- Closes the opening under a cast robot base, so that dust from motor and cables stays inside.
- The opening is a slot 72 mm wide with round ends centred 70 mm apart. Datum: the front end's centre.
- Around it lies a recess of the same form, 95 mm wide and 3.5 mm deep.
- M3 threads in the recess: 41.5 mm in front of the datum, 111.5 mm behind it, and 41.5 mm to each side at 0 and 70 mm.
- The base stands on a flat pedestal; nothing may touch that.
- No load but its own weight. 1,000 a year.

Nothing may stand below the foot, so thickness and screw heads decide this part. I use 3 mm DC01 steel in the 3.5 mm recess, which leaves 0.5 mm to the pedestal.

Three millimetres also takes a countersink 1.7 mm deep with 1.3 mm of plain hole beneath it. In 2 mm sheet only 0.3 mm would remain. The six M3 countersunk screws then sit within the plate.

The outline is a slot 94 mm wide and 164 mm long, 0.5 mm clear of the recess all round. It overlaps the opening by 11 mm on each side, enough for a metal-to-metal joint without a gasket. It is laser cut, countersunk on a drill jig and zinc plated, since it is never seen.

The part in CadQuery (millimetres):

```python
"""Bottom plate."""

import cadquery as cq

CLEAR = {3: 3.4, 4: 4.5, 5: 5.5, 6: 6.6, 8: 9}


def both_sides(*points):
    return [(x, side * y) for x, y in points for side in (-1, 1)]


BOTTOM_SPAN = 70
BOTTOM_W = 94
BOTTOM_T = 3
BOTTOM_PCD = 83
BOTTOM_HOLES = [(-BOTTOM_PCD / 2, 0), (BOTTOM_SPAN + BOTTOM_PCD / 2, 0), *both_sides((0, BOTTOM_PCD / 2), (BOTTOM_SPAN, BOTTOM_PCD / 2))]
BOTTOM_SINK_D = 6.8  # ISO 10642 M3

result = (
    cq.Workplane("XY")
    .center(BOTTOM_SPAN / 2, 0)
    .slot2D(BOTTOM_SPAN + BOTTOM_W, BOTTOM_W)
    .extrude(BOTTOM_T)
    .faces("<Z")
    .workplane(origin=(0, 0, 0))
    .pushPoints(BOTTOM_HOLES)
    .cskHole(CLEAR[3], BOTTOM_SINK_D, 90)
)
```
